- Keeps cuttings and stones off a belt drive that hangs below a mower's deck, above the blades.
- Datum: the crankshaft's axis and the deck's flat underside; depths downward.
- Engine pulley: 94 mm, to depth 25. Generator pulley: 67 mm, 223 mm behind, shifting 18 forward and 12 back; its screw reaches depth 32.
- A turning sleeve, 62 mm, continues downward on the crankshaft from depth 25. From depth 38 its screws stand out to radius 36. For lower cuts it slides down by 10 or 20, and bares the 38 mm adapter that carries it.
- Blade bolts sweep past at depth 48.
- M6 threads in the deck at x ±82, 60 ahead and 128 behind.
- Other fixings under the deck begin at x ±78, but for an engine bolt on the centre line, 101.5 ahead.
- Must come off for a belt change. 600 a year.

There are only 6 mm between the generator's screw and the sleeve's screws, and the floor has to fit there. A 1.5 mm DC01 sheet at depth 35 to 36.5 leaves 3 mm above and 1.5 mm below.

The guard is a tray with all four sides bent up, which leaves cuttings only slits of 1.5 to 2.5 mm at the end walls and the gap round the sleeve. That hole is 66 mm, a 2 mm gap, but only while the sleeve is up. At the lowest cut the sleeve's top lies at depth 45, 8.5 mm below the floor, and a plain hole would stand open by 14 mm all round the adapter, so that cuttings and small stones reached the belt. The hole therefore has a neck, 66 mm inside and 69 mm outside, which rises from the floor to depth 27. The engine pulley covers it, 2 mm above, so that the way to the belt is a 2 mm slit at every height. The sleeve slides inside the neck; grass packed in there is cleared before the sleeve is raised. Inside, the tray is 124 mm wide, 15 mm clear of the engine pulley on each side, and its rear wall stays 9 mm behind the other pulley at full adjustment.

Lips turned outward lie flat against the deck and close the long joints. They end at x ±75, short of the neighbouring fixings, and only four rounded tabs reach out to the M6 bolts. On the brake the lips are bent first, while the sides still lie flat. The neck is a ring rolled from an 8 mm strip of the same sheet, and is TIG-welded to the floor after the bends, on its outside, so that its bore stays free. For a belt change the sleeve comes down first, because its screws and the blades don't pass the hole.

The part in CadQuery (millimetres):

```python
"""Belt guard. A closed tray, whose lips lie against the deck; only the cutter's drive passes through its floor.
z is up and y forward: the deck's underside lies at z = 155, and the crankshaft's axis at x = 0, y = 44."""

import cadquery as cq

SIDES = (-1, 1)
CLEAR = {3: 3.4, 4: 4.5, 5: 5.5, 6: 6.6, 8: 9, 10: 11}  # clearance holes, ISO 273


def mirrored(points):
    return [(side * x, y) for side in SIDES for x, y in points]


CUTTER_Y = 44
DECK_Z = 158
DECK_T = 3
UNDER_Z = DECK_Z - DECK_T
SLEEVE_D = 62
GUARD_W, GUARD_Z, GUARD_Y, GUARD_LIP, GUARD_TAB, GUARD_HOLE = 124, 120, (-232, 118), 10, 24, SLEEVE_D + 4
NECK_Z = 128  # top of the neck round the hole, 2 mm below the engine pulley; it guards the belt when the sleeve is down
GUARD_BOLTS = mirrored([(82, -84), (82, 104)])  # their nuts, on top of the deck, clear the plate on which the generator swings
SHEET = 1.5

t, flat, middle, length = SHEET, GUARD_W / 2 - SHEET, sum(GUARD_Y) / 2, GUARD_Y[1] - GUARD_Y[0]
lip = GUARD_W / 2 + 2 * t

# floor, side walls and lips
guard = (
    cq.Workplane("XZ", origin=(0, middle, 0))
    .moveTo(0, GUARD_Z - t)
    .lineTo(flat, GUARD_Z - t)
    .tangentArcPoint((flat + 2 * t, GUARD_Z + t), relative=False)
    .lineTo(flat + 2 * t, UNDER_Z - 2 * t)
    .tangentArcPoint((lip, UNDER_Z - t), relative=False)
    .lineTo(lip + GUARD_LIP, UNDER_Z - t)
    .lineTo(lip + GUARD_LIP, UNDER_Z)
    .lineTo(lip, UNDER_Z)
    .tangentArcPoint((flat + t, UNDER_Z - 2 * t), relative=False)
    .lineTo(flat + t, GUARD_Z + t)
    .tangentArcPoint((flat, GUARD_Z), relative=False)
    .lineTo(0, GUARD_Z)
    .mirrorY()
    .extrude(length / 2, both=True)
)

# end walls, bent up from the floor
ends = (
    cq.Workplane("YZ", origin=(0, middle, 0))
    .moveTo(0, GUARD_Z - t)
    .lineTo(length / 2, GUARD_Z - t)
    .tangentArcPoint((length / 2 + 2 * t, GUARD_Z + t), relative=False)
    .lineTo(length / 2 + 2 * t, UNDER_Z - t)
    .lineTo(length / 2 + t, UNDER_Z - t)
    .lineTo(length / 2 + t, GUARD_Z + t)
    .tangentArcPoint((length / 2, GUARD_Z), relative=False)
    .lineTo(0, GUARD_Z)
    .mirrorY()
    .extrude(flat - 0.5, both=True)
)
guard = guard.union(ends)

# bolt tabs
under = cq.Workplane("XY", origin=(0, 0, UNDER_Z))
root, bolt_x = lip + GUARD_LIP / 2, GUARD_BOLTS[-1][0]
tab_centres = mirrored([((root + bolt_x) / 2, y) for x, y in GUARD_BOLTS if x > 0])
guard = (
    guard
    .union(under.pushPoints(tab_centres).rect(bolt_x - root, GUARD_TAB).extrude(-t))
    .union(under.pushPoints(GUARD_BOLTS).circle(GUARD_TAB / 2).extrude(-t))
    .cut(under.pushPoints(GUARD_BOLTS).circle(CLEAR[6] / 2).extrude(-t))
)

# neck and hole for the cutter's drive
neck = cq.Workplane("XY", origin=(0, CUTTER_Y, NECK_Z))
guard = (
    guard
    .union(neck.circle(GUARD_HOLE / 2 + t).extrude(GUARD_Z - NECK_Z))
    .cut(neck.circle(GUARD_HOLE / 2).extrude(GUARD_Z - t - NECK_Z))
)

result = guard
```
